The front of a plate-handling robot is a tower with a lifting arm, and this cover is the face that users see: smooth, rounded, without screws in front, and proof against knocks and alcohol wipes. Heights are from the bench and depths from the front of the tower's 6 mm mounting plate, which is 174 mm wide and ends at 401 mm; M3 screws come from behind it at ±73 mm, at heights of 222, 302 and 387 mm. An arm 24 mm wide passes through the front and sweeps heights from 142 to 327 mm, while its thicker body stays 59 mm ahead; a carrier 136 mm wide slides out below with plates up to 168.5 mm high; a belt idler's seat reaches 42 mm ahead at 62 mm off centre; the housing below ends at 130 mm; two thin leaves that ride on the arm are to shut the slot over it against fingers, in a guide 51 mm wide that is glued inside the cover's front from 194 mm up to the roof; 300 a year, and any tool bought for it must do without slides.

A rounded face with a bowed front and slanted shoulders suits a moulding, and the mould may have no slides. So everything draws in one direction, out through the open back. The walls are 2.5 mm thick with 0.6° of draft. PC-ABS withstands knocks and takes paint.

The cover is 180 mm wide, and its bow ends 56 mm ahead of the plate, 3 mm short of the arm's body. The carrier's window is 148 mm wide and reaches 173 mm up, 4.5 mm over the plates. From there a 27 mm slot runs to 329 mm, which leaves 1.5 mm beside the arm and 2 mm above its highest position. Both openings face the draw, so the mould's halves shut them off. But in a guide from 194 mm up, leaves of 72 mm hang no lower than that, and the top of the lowered arm is at 177 mm. That leaves 17 mm open over it, room for a finger, which the rising arm can crush at the slot's end. So the leaves' designer is asked to make both 81 mm long: with 7 mm of overlap they then reach from 177 to 332 mm. On the raised arm they stand up to 408 mm. The cover therefore ends at 413 mm, with the inside of its roof at 409.9 mm over them; at 404 mm the roof would be 7 mm too low. Two more changes are asked of the neighbours' designers: the guide must start at 177 mm and reach up to this roof, and the mounting plate must end at 410 mm instead of 401 mm, to close the cover's back.

Six bosses, 7.6 mm across, reach back to the mounting plate and take M3 inserts, so that no screw shows in front. They are cored into the wall, which avoids solid posts. But with the draft their own walls are 2.4 mm thick at the root, nearly as thick as the face, and above some 60% of it, 1.5 mm, sinks tend to show through the paint. So each core goes 0.8 mm deep into the face, and a groove just as deep and 1.5 mm wide rings each boss on the inside. That leaves the face 1.7 mm thick there. The largest ball that fits in where boss and face meet is then about 1.7 + 2.4²/(4 × 1.7) = 2.55 mm across, hardly more than the face's 2.5 mm; without core and groove in the face it would be 2.5 + 2.4²/(4 × 2.5) = 3.1 mm.

The model, in build123d:

```python
"""Tower cover.

z is 0 on the housing's top, 130 mm above the bench; x is 0 at 18 mm ahead of the mounting plate's front and runs to the rear.
The constants that end in TOP are heights from the bench.
"""

import math
from build123d import *

HOUSING_TOP = 130
TOWER_X, TOWER_HALF, TOWER_TOP, TOWER_WALL = 26, 90, 413, 2.5  # the top clears the raised leaves
BOW_X, WINDOW_TOP, WINDOW_HALF, ARM_SLOT_W, ARM_SLOT_TOP = -38, 173, 74, 27, 329
SEAM, BOSS_D = 0.2, 7.6
GROOVE_D, GROOVE_DEEP = 11, 0.8  # a groove round each boss, and its core just as deep in the face, keep sinks off the front
DRAFT = 0.6  # the moulded covers' walls lean by this angle
SLOPE = math.tan(math.radians(DRAFT))
STOCK = 6
MAST_X = 18
UP = (0, 0, 1)
FAR = (0, 1, 0)
REAR = (1, 0, 0)
BOTH = (-1, 1)
CUT = Mode.SUBTRACT
HANGING = (Align.CENTER, Align.CENTER, Align.MAX)


def at(point, way=UP, x=None):
    """A place at a point, with its z along way."""
    return Location(Plane(point, x_dir=x or (FAR if abs(way[0]) else REAR), z_dir=way))


def spots(way, points):
    return [at(p, way) for p in points]


def deeper(places, depth):
    return [p * Pos(0, 0, -depth) for p in places]


def on(homes, places):
    """The places, carried by one home or by each of several."""
    return [h * p for h in (homes if isinstance(homes, list) else [homes]) for p in places]


def within(home, places):
    """The places as the piece that stands at home sees them."""
    return on(home.inverse(), places)


TOWER = Pos(0, 0, HOUSING_TOP)
TOWER_SCREWS = spots(REAR, [(MAST_X + STOCK, y, z) for y in (-73, 73) for z in (222, 302, 387)])


def outline(points, mode=Mode.ADD):
    """A polygon in the open sketch; a third number rounds that corner."""
    face = Face(Wire.make_polygon([p[:2] for p in points]))
    for x, y, radius in (p for p in points if len(p) > 2):
        face = face.fillet_2d(radius, [face.vertices().sort_by_distance((x, y, 0))[0]])
    add(face if face.normal_at().Z > 0 else -face, mode=mode)


def mirrored(half):
    """The whole outline from its right half."""
    return [*half, *[(-p[0], *p[1:]) for p in reversed(half)]]


def drilled(places, d, depth, point=False, lead=0):
    """Holes from the places inward, with the drill's point and a lead-in if asked for."""
    with Locations(*places):
        Cylinder(d / 2, depth, align=HANGING, mode=CUT)
        if lead:
            Cone(d / 2, d / 2 + lead, lead, align=HANGING, mode=CUT)
    if point:
        with Locations(*deeper(places, depth)):
            Cone(0, d / 2, d / 2 / math.tan(math.radians(59)), align=HANGING, mode=CUT)


def tower_body(wall):
    """The tower's skin, wall less all round: flat sides, slanted shoulders and a bowed middle, with draft toward its open back."""
    back, deep, high = TOWER_X + wall, TOWER_X - BOW_X + 1, TOWER_TOP - HOUSING_TOP - wall
    half = [(-32 + wall, 62 - 0.9 * wall), (-14 + 0.7 * wall, 68 - 0.8 * wall), (-6 + 0.8 * wall, TOWER_HALF - wall - 32 * SLOPE), (back, TOWER_HALF - wall)]
    with BuildPart() as body:
        with BuildSketch() as plan:
            with BuildLine():
                Polyline(*half, *[(x, -y) for x, y in reversed(half)])
                ThreePointArc((half[0][0], -half[0][1]), (BOW_X + wall, 0), half[0])
            make_face()
            for (x, y), radius in zip(half, (7 - wall, 2 + wall, 5 - wall)):
                fillet([plan.vertices().sort_by_distance((x, side * y, 0))[0] for side in BOTH], radius)
        extrude(amount=high + 1)
        with BuildSketch(Plane.XZ):
            outline([(back, SEAM - wall), (back, high), (back - deep - wall, high - deep * SLOPE), (back - deep - wall, SEAM - wall + deep * SLOPE)])
        extrude(amount=TOWER_HALF + 1, both=True, mode=Mode.INTERSECT)
        fillet(body.faces().sort_by(Axis.Z)[-1].edges().filter_by(lambda e: e.center().X < TOWER_X - 1), 0.6 if wall else 1.8)
    return body.part


def insert_bosses(places, length):
    """Bosses for M3 heat-set inserts, cored into the wall."""
    with BuildPart() as bosses:
        with Locations(*places):
            Cone(BOSS_D / 2 + length * SLOPE, BOSS_D / 2, length, align=HANGING)
            Cone(2 - length * SLOPE, 2, length, align=HANGING, mode=CUT)
        drilled(places, 4, 5)
    return bosses.part


boss_ends = deeper(within(TOWER, TOWER_SCREWS), STOCK)
with BuildPart() as room:
    add(tower_body(TOWER_WALL))
    with Locations(*boss_ends):  # room for the grooves and the cores' ends, which the next line limits to their depth
        Cone(GROOVE_D / 2, GROOVE_D / 2 + 40 * SLOPE, 40, align=HANGING)
    add(tower_body(TOWER_WALL - GROOVE_DEEP), mode=Mode.INTERSECT)
    add(insert_bosses(boss_ends, 40), mode=CUT)
with BuildPart() as part:
    add(tower_body(0))
    add(room.part, mode=CUT)
    with BuildSketch(Plane.YZ.offset(BOW_X)):
        outline(mirrored([(WINDOW_HALF, -5), (WINDOW_HALF, WINDOW_TOP - HOUSING_TOP, 3), (ARM_SLOT_W / 2, WINDOW_TOP - HOUSING_TOP, 2), (ARM_SLOT_W / 2, ARM_SLOT_TOP - HOUSING_TOP, 2)]))
    extrude(amount=-BOW_X, taper=-DRAFT, mode=CUT)

result = part.part
```
